Design the spring that loads the friction rings of a torsional damper.

- It works between a flat steel drive plate and a plastic thrust ring, 1.3 mm apart as designed.
- Side-plate flex and ring wear open this gap to about 3 mm over life. The force must stay between 300 and 700 N all the way.
- The thrust ring's flat top reaches from 177 to 183 mm diameter. Six lugs on it stand up to radius 89 and can centre the spring.
- The drive plate is flat beyond radius 90, apart from narrow slots between radius 95.5 and 98.5.
- Room outside: 210 mm diameter.
- Dry, -30 to 120 °C; little movement once fitted.
- One per damper, 20,000 dampers a year.

The force must stay within 300 to 700 N while the gap opens by 1.7 mm. A linear spring cannot do that in so little height. A steep, thin cone can: pressed past its peak, it pushes harder as it first relaxes.

The ring is 192 mm outside, 179 mm inside and 0.8 mm thick. Free, it stands at 22° and is 3.4 mm high. By the disc-spring formula it gives about 480 N in a 1.3 mm gap, peaks near 650 N and still gives about 350 N at the end of wear. Samples must confirm this, since the free height matters much.

The inner edge bears on the thrust ring and the outer edge on the drive plate, where it bridges the slots. The bore clears the lugs by about 0.5 mm.

It is stamped from annealed spring-steel strip, coned, then quenched between cones and tempered to hold its shape.

The shape is drawn part-pressed, at 9° and 1.8 mm high. That is about 0.3 mm beyond each seat; in its gap it lies flatter.

The model, in CadQuery:

```python
"""Cone spring."""

from math import cos, radians, tan
import cadquery as cq

PLATE_T = 3
CONE_OD, CONE_ID, CONE_T, CONE_GAP = 192, 179, 0.8, 1.3
CONE_ANGLE = 9
THRUST_Z = -PLATE_T / 2 - CONE_GAP


def cone_face(r, side):
    """A point of the cone spring's upper (1) or lower (-1) face."""
    rise = (r - (CONE_OD + CONE_ID) / 4) * tan(radians(CONE_ANGLE))
    return r, THRUST_Z + CONE_GAP / 2 + rise + side * CONE_T / 2 / cos(radians(CONE_ANGLE))


result = (
    cq.Workplane("XZ")
    .polyline([
        cone_face(CONE_ID / 2, -1),
        cone_face(CONE_OD / 2, -1),
        cone_face(CONE_OD / 2, 1),
        cone_face(CONE_ID / 2, 1),
    ])
    .close()
    .revolve(360, (0, 0), (0, 1))
)
```
